Please design the tyre for a pavement scooter that runs at 6.4 km/h. A puncture must never stop it. Each tyre carries up to about 600 N, on wet paving and over thresholds.

Datum: the wheel's axis and centre plane, outward positive. The axle is 96 mm above the ground. The rim's bed is about 124 mm in diameter, from -21 to +21.4 mm. An outer flange of 134 mm diameter stands at +22 to +25.5 mm and an inner bead of 130 mm at -24 to -21.5 mm. The rear mudguard leaves a radius of 111 mm, and 34 mm of room inboard.

All four wheels of the scooter use it: 48,000 a year.

No punctures means no air. I mould the tyre solid in microcellular polyurethane with a closed skin. At 0.5 g/cm³ it weighs less than half as much as solid rubber and still gives under load.

The axle height sets the outside diameter at 192 mm. That leaves 34 mm of foam over the bed and 15 mm to the mudguard. The tyre is 54 mm wide, so it clears the mudguard inboard by about 7 mm.

The inside copies the rim's bed. To fit it, the tyre stretches about 5% over the 130 mm bead, drops between the two flanges and is glued there.

Two grooves, 2.5 mm deep, run round the tread beside a narrow centre rib. Each shoulder has 48 cross slots, 2.6 mm wide, that lead water out sideways. The two rows are staggered by half a pitch. Two slides in the mould form the grooves.

The model, in CadQuery:

```python
"""Tyre."""

import cadquery as cq

TYRE_R = 96
RIM_R, RIM_SEAT, RIM_FACE, RIM_PART, RIM_BACK = 67, 62.5, 25.5, 22, -24
RIM_BEAD = 65
SIPES = 48

TYRE_BED = [(RIM_BEAD, RIM_BACK), (RIM_BEAD, RIM_BACK + 2.5), (RIM_SEAT - 0.5, RIM_BACK + 3), (RIM_SEAT - 0.3, RIM_PART - 0.6), (RIM_R, RIM_PART)]  # between two flanges

tread = [(TYRE_R, 2.2), (TYRE_R - 2.5, 3), (TYRE_R - 2.5, 4.6), (TYRE_R, 5.4), (TYRE_R, 7.5), (TYRE_R - 3, 24), (76, 27.5)]
sipe = (
    cq.Workplane("XZ")
    .polyline([(TYRE_R + 1, 7.5), (TYRE_R - 2.5, 7.5), (TYRE_R - 4.5, 18), (TYRE_R - 12, 28), (TYRE_R + 1, 28)])
    .close()
    .extrude(1.3, both=True)
)  # square to the tread

tyre = (
    cq.Workplane("XZ")
    .polyline([*[(r, -z) for r, z in reversed(tread)], *tread, (RIM_R + 0.2, RIM_FACE), *reversed(TYRE_BED)])
    .close()
    .revolve(360, (0, 0, 0), (0, 1, 0))
)
# shoulders, then sidewalls
tyre = tyre.edges("%CIRCLE").filter(lambda e: abs(e.radius() - (TYRE_R - 3)) < 0.01).fillet(9)
tyre = tyre.edges("%CIRCLE").filter(lambda e: abs(e.radius() - 76) < 0.01).fillet(15)

upper = cq.Workplane("XY").polarArray(0, 0, 360, SIPES).eachpoint(sipe.val())
lower = cq.Workplane("XY").polarArray(0, 180 / SIPES, 360, SIPES).eachpoint(sipe.mirror("XY").val())

result = tyre.cut(upper).cut(lower)
```
